Each cable connector on our servo motor stands on a machined aluminium pad, and the joint must keep out coolant to IP65. Please design the seal between them.

Measured from the connector's centre: the base is 28 mm square and flat, with an 18 mm bore. Four M3 screws stand on a 22 mm square. The pad is about 32 mm square. The opening in it for the leads is up to 11 mm wide on one connector and up to 24 mm long on the other. At assembly, a plug of 7 x 17 mm on the leads is passed through the seal. The base should end up 0.85 mm above the pad.

The case can reach 115 °C in the worst conditions. A motor has two, so 24,000 a year.

Two flat faces and four screws need only a flat gasket, cut from nitrile sheet on a steel-rule die. Nitrile stands up to coolant and oil. Above 100 °C it hardens in long service, so the hottest case calls for an ageing test.

The sheet is 1 mm thick and is squeezed to 0.85 mm, or 15%. One 20 mm hole passes the plug, whose diagonal is 18.4 mm. The screw holes are 3.2 mm. The outline is 31.4 mm square with 3 mm corners, so it covers the whole base and stays on the pad.

The longest lead opening reaches 12 mm from the centre and the base 14 mm. That leaves a sealing land of only 2 mm at each end of it, the place to watch in the spray test.

The model, in build123d:

```python
"""Connector gasket."""

from build123d import *

BASE_SCREWS = 22
GASKET = 1
BASE_HOLES = [(x * BASE_SCREWS / 2, y * BASE_SCREWS / 2) for x in (-1, 1) for y in (-1, 1)]
GASKET_W, GASKET_R, GASKET_HOLE, GASKET_SCREW_HOLE = 31.4, 3, 20, 3.2  # the leads' plug passes the hole

with BuildPart() as gasket:
    with BuildSketch():
        RectangleRounded(GASKET_W, GASKET_W, GASKET_R)
        Circle(GASKET_HOLE / 2, mode=Mode.SUBTRACT)
        with Locations(*BASE_HOLES):
            Circle(GASKET_SCREW_HOLE / 2, mode=Mode.SUBTRACT)
    extrude(amount=GASKET)

result = gasket.part
```
